This part joins a prosthetic hand's two wrist movements: it tilts on the forearm ring and carries the hand's turning disc. Origin where the axes cross; tilt axis y, turn axis z.

- Tilt: ±20° on two 5 mm sleeves, from y = ±15 outwards. Fixed notched plates stand at y = ±12 to ±15; with this part level, their top edge falls from z 3 at x 0 to z 0.5 at x −14.2, where it ends. With the +x side fully down, a heel on the −y plate must stop this part at z −3.6, between x 6 and 13.
- Latch: a 2.5 × 28 mm pin along y at x −11.3, z −6, sliding 3.5 mm towards −x. Its 3 × 3 mm bar runs along x at y −10.2, z 0. The bar's 5.6 mm spring seats at x 15, and a release paddle 8 mm across stops there.
- Turn: an 8 mm stud; a 42/28 mm friction ring on z 5.8; a 16 mm washer below; a 4 mm stop pin at x 9.9, y −2.6.
- Load: 9 N m about y, through the latch pin.
- Room: 49 mm diameter; the ring's rim lies at z −7, and its 43 mm bore is open to z −11.5. A well for the latch goes on down to z −16, from x 0 to −18.6 and at least 12 mm to either side of y 0.
- 60 a year.

The latch pin slides along x, so it can only push along z, on a lever of 11.3 mm. There the 9 N m become 800 N, so I mill the yoke from 7075 and paint it, keeping paint off the fits.

A round plate, 46 mm across and 3.4 mm thick, carries everything. Two hangers, each 4 mm wide, reach down to the pin between the notched plates. The harder loaded one takes about 450 N, or 45 MPa on a 2.5 × 4 mm face. Their slots let the pin slide, so the latch bar carries no load. The bar runs in a square way through its own guide block, whose end face seats the spring and stops the paddle, and whose underside meets the heel. No milling cutter makes the way's sharp corners, so it is drilled and then wire-eroded.

Two lugs hold the sleeves. The reamer's radius is 2.5 mm but the plate's underside is only 2.4 mm above the axis, so a shallow groove lets one reamer pass through both lugs and keep them in line. Pockets in the plate clear the notched plates and the paddle.

The part in CadQuery (millimetres):

```python
"""Yoke."""

from math import cos, radians, sin
import cadquery as cq

SIDES = (-1, 1)
WRIST_TURN = 15
QUADRANT_Y = 12
YOKE_R = 23
YOKE_Z = 2.4
YOKE_TOP = 5.8
LUG_Y = 15.3
LUG_R = 6.5
SLEEVE_D = 5
YOKE_BORE, YOKE_CORNER, REAMER_WAY_W, REAMER_WAY_Z = 8.1, 1.7, 3.175, 2.7
QUADRANT_POCKETS = [(-15.2, -3.4, YOKE_TOP), (-8, 4.5, 4)]  # x from, x to, floor
LATCH_T, LATCH_H, LATCH_Y, LATCH_R, LATCH_ANGLE, LATCH_TRAVEL = 3.04, 3, -10.2, 12.8, 208, 3.5
LATCH_PIN_D = 2.5
LATCH_GUIDE_X = 15
NOTCH_SPARE = 0.5
HANGERS, HANGER_WALL, HANGER_ROUND = [(-8.4, -4.4), (6.5, 10.5)], 3.2, 3
LATCH_GUIDE = ((10, LATCH_GUIDE_X), (-15, -5.8), (-3.6, YOKE_Z))
STOP_R = 10.2
STOP_PIN = (4, 6)
PRESS = 0.02
RUN = 0.03


def polar(r, angle):
    return (r * cos(radians(angle)), r * sin(radians(angle)))


LATCH_PIN = polar(LATCH_R, LATCH_ANGLE)
TURN_STOP = polar(STOP_R, -WRIST_TURN)


def block(xs, ys, zs):
    low, size = zip(*((min(span), abs(span[1] - span[0])) for span in (xs, ys, zs)))
    return cq.Workplane("XY").box(*size, centered=False).translate(low)


def latch_way():
    half_t, half_h = LATCH_T / 2 + 0.1, LATCH_H / 2 + 0.1
    return block(LATCH_GUIDE[0], (LATCH_Y - half_t, LATCH_Y + half_t), (-half_h, half_h))


def latch_slot(y0, y1):
    x, z = LATCH_PIN
    length = LATCH_TRAVEL + 2 * NOTCH_SPARE - 0.2
    return (
        cq.Workplane("XZ", origin=(0, y1, 0))
        .center(x - LATCH_TRAVEL / 2, z)
        .slot2D(length + LATCH_PIN_D + RUN, LATCH_PIN_D + RUN)
        .extrude(y1 - y0)
    )


def hanger(y0, y1):
    x, z = LATCH_PIN
    far, near, low = x - LATCH_TRAVEL - HANGER_WALL, x + HANGER_WALL, z - HANGER_WALL
    body = block((far, near), (y0, y1), (low, YOKE_Z)).edges("|Y and <Z").fillet(HANGER_ROUND)
    return body.cut(latch_slot(y0, y1))


def lug(side):
    return (
        cq.Workplane("XZ", origin=(0, side * LUG_Y, 0))
        .moveTo(-LUG_R, 0)
        .lineTo(-LUG_R, YOKE_Z)
        .lineTo(LUG_R, YOKE_Z)
        .lineTo(LUG_R, 0)
        .threePointArc((0, -LUG_R), (-LUG_R, 0))
        .close()
        .extrude(-side * (YOKE_R + 1 - LUG_Y))
    )


def lug_bore(side):
    return (
        cq.Workplane("XZ", origin=(0, side * LUG_Y, 0))
        .circle((SLEEVE_D + RUN) / 2)
        .extrude(-side * YOKE_R)
    )


def yoke_pockets():
    """The rooms that the quadrants and the paddle move in."""
    spans = [(x0, x1, side * (QUADRANT_Y - 0.3), side * LUG_Y, floor) for side in SIDES for x0, x1, floor in QUADRANT_POCKETS]
    spans.append((LATCH_GUIDE_X, YOKE_R + 3, -YOKE_R, LATCH_Y + 5.7, YOKE_TOP))
    return [block((x0, x1), (y0, y1), (YOKE_Z, floor)).edges("|Z").fillet(YOKE_CORNER) for x0, x1, y0, y1, floor in spans]


yoke = cq.Workplane("XY", origin=(0, 0, YOKE_Z)).circle(YOKE_R + 1).extrude(YOKE_TOP - YOKE_Z)
yoke = yoke.union(block(*LATCH_GUIDE).cut(latch_way()))
for span in HANGERS:  # they carry the latch pin, so the latch bar takes no load
    yoke = yoke.union(hanger(*span))
for side in SIDES:
    yoke = yoke.union(lug(side)).cut(lug_bore(side))
yoke = yoke.intersect(cq.Workplane("XY", origin=(0, 0, -12)).circle(YOKE_R).extrude(24))
for pocket in yoke_pockets():
    yoke = yoke.cut(pocket)
yoke = yoke.cut(
    block((-REAMER_WAY_W / 2, REAMER_WAY_W / 2), (-QUADRANT_Y, QUADRANT_Y), (YOKE_Z, REAMER_WAY_Z))
)  # lets one reamer pass both lugs

result = (
    yoke.copyWorkplane(cq.Workplane("XY", origin=(0, 0, YOKE_TOP)))
    .pushPoints([TURN_STOP])
    .hole(STOP_PIN[0] - PRESS)  # this pin stops the turn before the wires wind up
    .pushPoints([(0, 0)])
    .cskHole(YOKE_BORE, YOKE_BORE + 0.6, 90)
)
```
